The rod end of a hydraulic cylinder sits on a 25 mm pin between two coated steel plates that are 90 mm apart, but it is only 30 mm wide. It has to stay in the middle, or the cylinder pulls askew; the gap on each side of it must be filled. The rod end swivels a few degrees on its spherical bearing, and side forces are small. Dirt and water reach the joint, and a fitter slips the parts in by hand while pushing the pin through. Each machine takes two of these pieces, 300 a year.

Only position matters here, not strength, so a loose sleeve on the pin is enough. It is turned from PA6 rod, which does not rust and does not scratch the coating of the plates or grind on the rod end when it swivels.

Each side has (90 − 30) / 2 = 30 mm to fill. The sleeve is 29.5 mm long, which leaves 1 mm over the pair: the rod end cannot wander further than that, and the last sleeve still slips in by hand.

The bore is 25.2 mm, so the pin pushes through freely. The outside is 40 mm, a wall of about 7.4 mm that stands square against both faces. Both ends are chamfered inside and out; the inner chamfer leads the pin in when the fitter cannot see it.

CAD program (build123d, mm):

```python
"""Rod spacer."""

from build123d import *

LEAD_IN, MOUTH_BREAK = 1, 0.5  # chamfers on shafts, and on reamed and bored holes
PIN = 25
MIDDLE = (140, 90)
EYE = 30


def turned(*profile):
    """Revolves a half section of (diameter, z) corners about Z."""
    with BuildSketch(Plane.XZ) as section:
        Polygon(*[(d / 2, z) for d, z in profile], align=None)
    revolve(section.sketch, Axis.Z)


def sleeve(outside, bore, length, edge=LEAD_IN):
    """A turned sleeve about its middle, chamfered inside and out."""
    end, mouth = length / 2, bore + 2 * MOUTH_BREAK
    with BuildPart() as part:
        turned((mouth, -end), (outside - 2 * edge, -end), (outside, edge - end), (outside, end - edge), (outside - 2 * edge, end),
               (mouth, end), (bore, end - MOUTH_BREAK), (bore, MOUTH_BREAK - end))
    return part.part


outside = 40
pin = PIN
gap = MIDDLE[1]
eye = EYE

result = sleeve(outside, pin + 0.2, (gap - eye) / 2 - 0.5)
```
